- Rigid inside of half a scrubbing roller, under water, in a robot that must stay close to neutral buoyancy.
- Datum: x = 0 at the robot's mid-plane, along the roller's axis.
- A soft sleeve covers x = 0.8 to 103. Its bore tapers from 36.2 to 33.7 mm and has three equally spaced grooves, 3.3 mm wide inboard and 1.3 mm outboard. Their floors lie at 19.75 mm radius inboard and 18.5 mm outboard.
- Drive arrives through a hexagonal stub, 13 mm across flats, from x = 117.4 in to 103.3.
- The side wall's bearing ends at x = 117.7.
- An 8 mm rod runs right through. A separate plug centres the inner end on it and needs an open bore there.
- Up to 120 rpm. A jam can put 2.6 N m on the roller.
- 160,000 a year.

Torque has to pass from a small hexagon to a soft sleeve, so I make one tapered tube with a neck.

The tube runs from x = 2.4 to 103. It falls from 37 to 34.5 mm across, which is both the mould's draft and the sleeve's taper. It is 0.8 mm larger than the sleeve's bore, so the rubber grips it. Three keys, 1.2 mm high, fill the grooves and prevent slip.

The neck is 20 mm across and ends at x = 117.4, 0.3 mm short of the bearing. Its hexagonal socket is 14.4 mm deep. In a jam, 2.6 N m over half of each flat gives about 4.4 MPa, which ABS takes easily.

Walls of 2.2 mm keep the injection moulding even. A long pin forms the bore from the open inner end. Four 4 mm holes in the end wall let water in and air out, so the hollow core doesn't act as a float.

The part in build123d (millimetres):

```python
"""Brush core. The roller's axis is z here: z = 0 is the brief's x = 0, at the robot's mid-plane."""

from math import radians, tan
from build123d import *

WALL = 2.5
DRAFT = 0.7
SEAM = PLAY = 0.3
SLEEVE_X, SLEEVE_END = 0.8, 103
CORE_X, CORE_D, CORE_WALL, NECK_D, NECK_END = 2.4, 37, 2.2, 20, 117.4
KEYS = 3
KEY_W = 3.2
KEY_H = 1.2
FLOOD_D, FLOOD_R = 4, 13  # holes that let the water into a core
HEX = 13
ROD_D = 8


def cut(*tools):
    """Takes the tools away from the piece that is being built."""
    add(list(tools), mode=Mode.SUBTRACT)


def join(*features):
    """Adds the features to the piece that is being built."""
    add(list(features))


def lean(height, draft=DRAFT):
    """How far a drafted wall of this height leans."""
    return abs(height) * tan(radians(draft))


def post(d, z0, z1, at=(0, 0), draft=DRAFT):
    """A round post or pin, d across at z0, that narrows by its draft toward z1."""
    on = Plane((*at, z0), x_dir=(1, 0, 0), z_dir=(0, 0, z1 - z0))
    if not draft:
        return Solid.make_cylinder(d / 2, abs(z1 - z0), on)
    return Solid.make_cone(d / 2, d / 2 - lean(z1 - z0, draft), abs(z1 - z0), on)


def tapered(outline, levels):
    """A solid through outline(inset) at each (z, inset)."""
    with BuildPart() as solid:
        loft([Pos(0, 0, z) * outline(inset) for z, inset in levels], ruled=True)
    return solid.part


def polygon(corners):
    """A face through (u, v) or (u, v, corner radius)."""
    with BuildSketch() as sketch:
        area = sum(a[0] * b[1] - a[1] * b[0] for a, b in zip(corners, [*corners[1:], corners[0]]))
        Polygon(*[c[:2] for c in (corners if area > 0 else corners[::-1])], align=None)
        for c in corners:
            if len(c) > 2:
                fillet(sketch.vertices().sort_by_distance((*c[:2], 0))[0], c[2])
    return sketch.face()


def hexagon(flats):
    def outline(inset=0):
        with BuildSketch() as sketch:
            RegularPolygon(flats / 2 - inset, 6, major_radius=False)
        return sketch.face()
    return outline


def hole(d, z0, z1, at=(0, 0)):
    return post(d, z0, z1, at, 0)


def hex_socket(z0, z1):
    """Takes the hexagonal stub, through a lead-in at z0."""
    way = 1 if z1 > z0 else -1
    return tapered(hexagon(HEX + 0.2), [(z0, -0.4), (z0 + way * 0.5, 0), (z1, lean(z1 - z0) - 0.01)])


def core_skin(z0, z1, out=0.0):
    """The tapered outside of a brush core, from z0 to z1 along the roller, with out more on its radius."""
    return post(CORE_D + 2 * out - 2 * lean(1) * (z0 - CORE_X), z0, z1)


def core_keys(play=0.0):
    taper = lean(SLEEVE_END - CORE_X)
    r, w = CORE_D / 2 + KEY_H + play, KEY_W / 2 + play
    key = lambda drop: polygon([(CORE_D / 2 - 1 - drop, -w + drop * 0.8), (r - drop, -w + drop * 0.8), (r - drop, w - drop * 0.8), (CORE_D / 2 - 1 - drop, w - drop * 0.8)])
    return [Rot(0, 0, 360 * k / KEYS) * tapered(key, [(SLEEVE_X if play else CORE_X, 0), (SLEEVE_END, taper)]) for k in range(KEYS)]


with BuildPart() as core:
    join(core_skin(CORE_X, SLEEVE_END), *core_keys(), post(NECK_D, SLEEVE_END, NECK_END))
    cut(core_skin(CORE_X, SLEEVE_END - WALL, -CORE_WALL), hex_socket(NECK_END, SLEEVE_END), hole(ROD_D + 2 * PLAY, SLEEVE_END - WALL, SLEEVE_END))
    with Locations((0, 0, SLEEVE_END)), PolarLocations(FLOOD_R, 4):
        Hole(FLOOD_D / 2, WALL)

result = core.part
```
